Design the housing for the single ball bearing, 17 × 26 × 5 mm, on which a robot's camera head pans. Heights count from the bearing's lower face. A separate plate closes the housing from below at height 0 and rests on four M3 standoffs at (±15, ±17) mm from the axis. A turntable of 61 mm diameter sweeps overhead at 6.15 mm. Two 3 mm dowels, at (22, 0) and (0, −22), are fixed in this part and reach down into the deck, where they set the centre distance of a gear pair. The gear puts up to 84 N sideways on the bearing, and a knock on the head tips it with 3.2 N m. The surrounding drum has a 67.8 mm bore. It's a run of 100 a year.

Height is the tight limit, since the bearing takes 5 mm of 6.15. A 5.8 mm disc leaves a 0.8 mm lip over the outer ring and 0.35 mm below the turntable. The lip's 23.5 mm bore keeps clear of the inner ring. It holds the bearing when a knock tips the head.

Screw heads may not stand proud, so they sink into counterbores 2.4 mm deep, with 3.4 mm of metal beneath. The disc is 54 mm across, which closes round those counterbores with 1.2 mm to spare.

The part is turned from 6061 aluminium. Seat, seating face and rim are cut in one chucking, so they run true to each other. The seat is held to 26 mm +0/−0.021 for a light press. The dowel holes are reamed to 2.98 mm, so the pins stay in this part when it is lifted off. They fix the gear's centre, and assembly needs no adjustment.

The model, in build123d:

```python
"""Bearing carrier."""

from build123d import *

M3_CLEAR = 3.4
DRUM_STANDOFFS = [(i * 15, j * 17) for i in (-1, 1) for j in (-1, 1)]
DOWEL_D = 3
DOWELS = [(22, 0), (0, -22)]
DOWEL_PRESS_D = 2.98
BEARING_D = 26
BEARING_T = 5
RETAINER_BORE = 23.5
CARRIER_D = 54
CARRIER_T = 5.8
CARRIER_SINK = (6.2, 2.4)
LOW = (Align.CENTER, Align.CENTER, Align.MIN)

with BuildPart() as carrier:
    Cylinder(CARRIER_D / 2, CARRIER_T, align=LOW)
    Cylinder(BEARING_D / 2, BEARING_T, align=LOW, mode=Mode.SUBTRACT)  # seat of the 6803
    chamfer(carrier.edges().filter_by(GeomType.CIRCLE).filter_by(lambda e: e.radius > BEARING_D / 2 + 1 or e.center().Z < 1), 0.4)
    Hole(RETAINER_BORE / 2)
    with Locations((0, 0, CARRIER_T)):
        with Locations(*DRUM_STANDOFFS):
            CounterBoreHole(M3_CLEAR / 2, CARRIER_SINK[0] / 2, CARRIER_SINK[1])
        with Locations(*DOWELS):
            CounterSinkHole(DOWEL_PRESS_D / 2, DOWEL_D / 2 + 0.3, counter_sink_angle=90)

result = carrier.part
```
